Two axes of a benchtop robot are each pulled by a toothed belt cut to length. Design the block that joins the belt's ends and ties them to the carriage. It takes 1000 a year.

Use u along the belt from the carriage's middle, v across, z up from the rails' seat. The belt is HTD 3M, 15 mm wide, standing on edge from z -14.9 to 0.1, with its pitch line at v -7.64 and its teeth toward +v. Its web is 1.18 mm thick and its teeth 1.15 mm high. Near the motor, an end may pull with 165 N: the 55 N that the belt is set to, and the motor's peak of 110 N.

The carriage's underside is at z 12, with M4 screws coming down at u ±5.5, v -2.6. A flat steel plate closes over the belt's back, with M3 screws at u ±13, z 5.

Keep clear of the trough's floor at z -16 and the belt's return run, whose teeth come to v 6.1. At full overrun, a pulley's flange stands 21 mm from the carriage's middle.

Smooth jaws would rely on friction, and the belt could creep. Grooves that match its teeth hold it by shape. The block has twelve grooves at 3 mm pitch, so six teeth hold each end: 165 / 6 = 28 N a tooth.

That makes the block 36 mm long, which stays 3 mm clear of the pulley's flange at full overrun. It is milled from 6061, tumbled and anodised. The grooves are 2 mm wide and 1.3 mm deep, a little more than the teeth, so the teeth do not bottom.

Above the belt, a raised pad sets the steel plate's distance. It leaves 1.13 mm for the 1.18 mm web, so the plate nips the belt and then stops on metal. The screws cannot crush it.

The body runs from the carriage down to the belt's lower edge, 1.1 mm above the floor, and ends at v 2, 4 mm from the return run. Two blind M4 threads in its top take the carriage's screws.

CAD program (build123d, mm):

```python
"""Belt clamp."""

import math
from typing import NamedTuple
from build123d import *

KEEL_Z = 12
BACK = -20
SHAFT_L = 30
BELT_PITCH = 3
BELT_BACK = 0.8
BELT_LAND = 0.38
BELT_W = 15
PULLEY_TEETH = 16
PULLEY_FACE = 16.4
PULLEY_HUB = 8
PULLEY_FLANGE_T = 1.2
CLAMP_L = 36
CLAMP_SCREW_Z = 5
BELT_Z = BACK + SHAFT_L - PULLEY_HUB - PULLEY_FLANGE_T - PULLEY_FACE / 2
PULLEY_R = PULLEY_TEETH * BELT_PITCH / math.tau
CLAMP_FACE = -PULLEY_R + BELT_LAND + 0.05
CLAMP_PAD = -PULLEY_R - BELT_BACK + 0.1  # 0.1 inside the belt's back; the face above stands 0.05 off the web, so the plate squeezes it by 0.05
PITCH = {3: 0.5, 4: 0.7, 5: 0.8, 6: 1}
DOWEL_SLOT = 2
UP = (0, 0, 1)
MINUS_Y = (0, -1, 0)
UNDER = (Align.CENTER, Align.CENTER, Align.MAX)


class Holes(NamedTuple):
    """Like holes: their mouths, the way out of them, and a counterbore (head, sink) or a countersink (head alone). A slot lies along a way."""
    name: str
    kind: str
    at: list
    out: tuple
    d: float
    depth: float
    blind: bool = False
    head: float = 0
    sink: float = 0
    along: tuple = ()

    @property
    def pilot(self):
        """Diameter and depth of the drilled hole under a thread or a reamed hole."""
        if self.kind == "tapped":
            return self.d - PITCH[self.d], self.depth + 2.5 * PITCH[self.d] * self.blind
        return (round(self.d - 0.2, 1), self.depth + self.blind) if self.kind == "reamed" else (self.d, self.depth)

    def seats(self, place=Location()):
        """Where the screws' heads bear."""
        return [place * facing(Vector(p) - Vector(self.out) * self.sink, self.out) for p in self.at]


def tapped(name, at, out, m, depth, blind=False):
    return Holes(name, "tapped", at, out, m, depth, blind)


def facing(point, out):
    return Plane(point, z_dir=out).location


def pair(span, middle=0):
    return middle - span / 2, middle + span / 2


def drill(groups):
    """Cuts groups of holes into the part that is being built."""
    for holes in groups.values():
        if holes.along:
            with BuildSketch(Plane(holes.at[0], holes.along, holes.out)) as slot:
                SlotCenterToCenter(DOWEL_SLOT, holes.d)
            extrude(slot.sketch, amount=-holes.depth, mode=Mode.SUBTRACT)
            continue
        with Locations(*[facing(p, holes.out) for p in holes.at]):
            Cylinder(holes.d / 2, holes.depth, align=UNDER, mode=Mode.SUBTRACT)
            if holes.blind:
                Cylinder(holes.pilot[0] / 2, holes.pilot[1], align=UNDER, mode=Mode.SUBTRACT)
            if holes.sink:
                Cylinder(holes.head / 2, holes.sink, align=UNDER, mode=Mode.SUBTRACT)
            elif holes.head:
                Cone(holes.d / 2, holes.head / 2, (holes.head - holes.d) / 2, align=UNDER, mode=Mode.SUBTRACT)


def named(*groups):
    return {holes.name: holes for holes in groups}


def block(xs, ys, zs, mode=Mode.ADD):
    """A box between two values on each axis."""
    with Locations((sum(xs) / 2, sum(ys) / 2, sum(zs) / 2)):
        Box(abs(xs[1] - xs[0]), abs(ys[1] - ys[0]), abs(zs[1] - zs[0]), mode=mode)


CLAMP_VS = (CLAMP_FACE, 2)
CLAMP_SCREWS = [(u, sum(CLAMP_VS) / 2) for u in pair(11)]
CLAMP_BOTTOM, CLAMP_GROOVE, CLAMP_GROOVE_D = BELT_Z - BELT_W / 2, 2, 1.3
CLAMP_STEP = BELT_Z + BELT_W / 2 + 1
CLAMP_GROOVE_US = [(k + 0.5) * BELT_PITCH - CLAMP_L / 2 for k in range(CLAMP_L // BELT_PITCH)]
PLATE_SCREW_US = pair(26)
CLAMP_HOLES = named(
    tapped("carriage", [(u, v, KEEL_Z) for u, v in CLAMP_SCREWS], UP, 4, 10, blind=True),
    tapped("plate", [(u, CLAMP_PAD, CLAMP_SCREW_Z) for u in PLATE_SCREW_US], MINUS_Y, 3, CLAMP_VS[1] - CLAMP_PAD),
)

with BuildPart() as clamp:
    block(pair(CLAMP_L), CLAMP_VS, (CLAMP_BOTTOM, KEEL_Z))
    block(pair(CLAMP_L), (CLAMP_PAD, CLAMP_FACE), (CLAMP_STEP, KEEL_Z))
    with BuildSketch(Plane.XZ.offset(-CLAMP_PAD)):
        with Locations(*[(u, CLAMP_STEP - BELT_W) for u in CLAMP_GROOVE_US]):
            SlotOverall(2 * BELT_W, CLAMP_GROOVE, rotation=90)
    extrude(amount=CLAMP_PAD - CLAMP_FACE - CLAMP_GROOVE_D, mode=Mode.SUBTRACT)
    drill(CLAMP_HOLES)

result = clamp.part
```
